Packing piece between a switch cam and the wall of a welded beam, in a robot track.
- The wall may lie up to 2 mm nearer or farther than drawn; the nominal gap to fill is 3 mm.
- The cam's top must end within 0.3 mm of a gauge set from the guide rail.
- Cam underside: flat, 192 x 14 mm. Two M4 screws, 168 mm apart, pass through slots in the cam and into the wall.
- A roller presses on the cam's middle 120 mm, between the screws.
- The cam is shifted along the wall when it is set; the packing should stay put.
- Another cam's row begins 2 mm away.
- Three to a track, 300 a year.

Two small pads under the screws would use less steel, and the cam is stiff enough for them: it is steel, 12 mm high between the screws, and 20 N from the roller at mid-span would bend it by 20 x 168³ / (48 x 210,000 x 2016) = 0.005 mm. But two pads of unlike thickness would tilt the cam, and the corner of a loose one could turn into the next row. One full strip, 192 x 14 mm, backs the cam along its whole length and cannot drop out while both screws are in.

The height is set by choice of sheet. The strip is drawn at 3 mm and cut in thicknesses from 1 to 5 mm, and the fitter takes the one that brings the cam to the gauge. Whole-millimetre steps could leave the cam 0.5 mm off, so the steps are 0.5 mm, which leaves 0.25 mm at most; 3.5 and 4.5 mm are made up of two thinner strips. Sheet varies a little, so the strips are sorted by measured thickness, with no more than 0.6 mm from one to the next. Grinding each piece to size would take longer.

Its holes are round, 4.5 mm, so the strip stays on its screws while the slotted cam slides over it. Laser-cut S235 needs no further machining. Tumbling takes off the burrs, which would otherwise upset the height, and blackening keeps rust away.

The model, in CadQuery:

```python
"""Cam shim."""

import cadquery as cq

CAM_L = 192
CAM_W = 14
CAM_SCREW_X = 84
SHIM_T = 3  # picked from 1 to 5, so that each cam's top is gauged from the rail within 0.3
M4_CLEAR = 4.5

result = (
    cq.Workplane("XY")
    .box(CAM_L, CAM_W, SHIM_T, centered=(True, True, False))
    .edges("|Z")
    .fillet(3)
    .faces(">Z")
    .workplane(origin=(0, 0, SHIM_T))
    .rarray(2 * CAM_SCREW_X, 1, 2, 1)
    .hole(M4_CLEAR)
)
```
